- The battery of a toy quadcopter lies in an open tray on the door. With the door off, in a child's hand, the cell must not slide about or drop out; this part holds it lengthwise.
- Yearly need: 200,000.
- Tray: 25.6 mm wide and 45.5 mm long inside, walls 6.1 mm high.
- Datum: the tray's front wall, against which the cell rests.
- Cell: soft pouch, 14 g, 25 mm wide. It ends 41 to 43 mm from the datum, depending on the supplier.
- The cell's last 6 mm are only 5.5 mm high, and its leads come out of the top there.
- It is laid in by hand before the cell.

The gap behind the cell varies from 2.5 to 4.5 mm, so the filler has to be springy over 2 mm. I use soft polyurethane foam, die cut, 5.0 mm thick. It is still squeezed by 0.5 with the shortest cell, and closes to half with the longest, which soft foam allows.

It is 26.0 mm wide, 0.4 more than the tray, so it grips the side walls and stays when the cell comes out. A height of 5.0 keeps it below the cell's 5.5 mm end and the leads that leave there, and within the tray's walls. It presses on the pouch's whole width, so no corner digs in.

The model, in CadQuery:

```python
"""End pad. Soft foam across the tray's rear end: it keeps the cell in the tray while the door is off.

Drawn flat, as it is cut: X runs across the tray, Y is upright in it, and Z runs from its rear wall toward the cell.
The origin is the middle of the face that lies on the rear wall.
"""

import cadquery as cq

CELL_W = 25.0
CELL_PLAY = 0.3
TRAY_X = CELL_W / 2 + CELL_PLAY
END_PAD_H, END_PAD_T = 5.0, 5.0  # squeezed to 3.6; it takes cells of 41 to 43
PAD_GRIP = 0.4
FOAM_R = 0.5
width = 2 * TRAY_X + PAD_GRIP
length = END_PAD_H
thickness = END_PAD_T

foam = (
    cq.Workplane("XY")
    .rect(width, length)
    .extrude(thickness)
    .edges("|Z")
    .fillet(FOAM_R)
)

result = foam
```
